A sealed diode has a copper base and a steel cap, which must be joined gas-tight by a resistance weld although copper takes such a weld badly; this part lies between them and gives the cap something to weld to. Taking the common axis as datum, the base offers a flat hexagon 17.3 mm across flats with a round boss 13 mm in diameter and 1.8 mm high, and the cap comes down with a flange 17 mm outside and 13.4 mm inside, carrying a weld ridge on a 15.8 mm circle that spreads to 0.8 mm wide. A spanner socket must still pass over it to the hexagon, and 300,000 are used a year.

The part has to weld to steel above and braze to copper below, so it is low-carbon steel, DC01. A plain flat ring does the job, and one stroke of a compound die pierces and blanks it from 0.8 mm strip, so bore and rim stay concentric.

The bore is 13.2 mm, which leaves 0.1 mm a side round the boss for the braze. The outside is 17 mm, level with the cap's flange and inside the 17.3 mm flats, so the socket clears it.

The spread ridge covers 15 to 16.6 mm in diameter. The upper outer edge is rounded by 0.2 mm, and the flat face ends at 16.6 mm, so a centred weld just lands on flat steel.

CAD program (OpenSCAD, mm):

```openscad
// Weld ring.

$fn = 96;

BOSS_D = 13;
RING_D = 17;
RING_T = 0.8;
RING_EDGE_R = 0.2;
RING_BORE = BOSS_D + 0.2;  // braze gap

// Half section, with the top outer edge rounded
module ring_profile() {
    steps = 16;
    polygon(concat(
        [[RING_BORE / 2, 0], [RING_D / 2, 0]],
        [for (i = [0 : steps])
            let (a = 90 * i / steps)
            [RING_D / 2 - RING_EDGE_R + RING_EDGE_R * cos(a),
             RING_T - RING_EDGE_R + RING_EDGE_R * sin(a)]],
        [[RING_BORE / 2, RING_T]]
    ));
}

rotate_extrude() ring_profile();
```
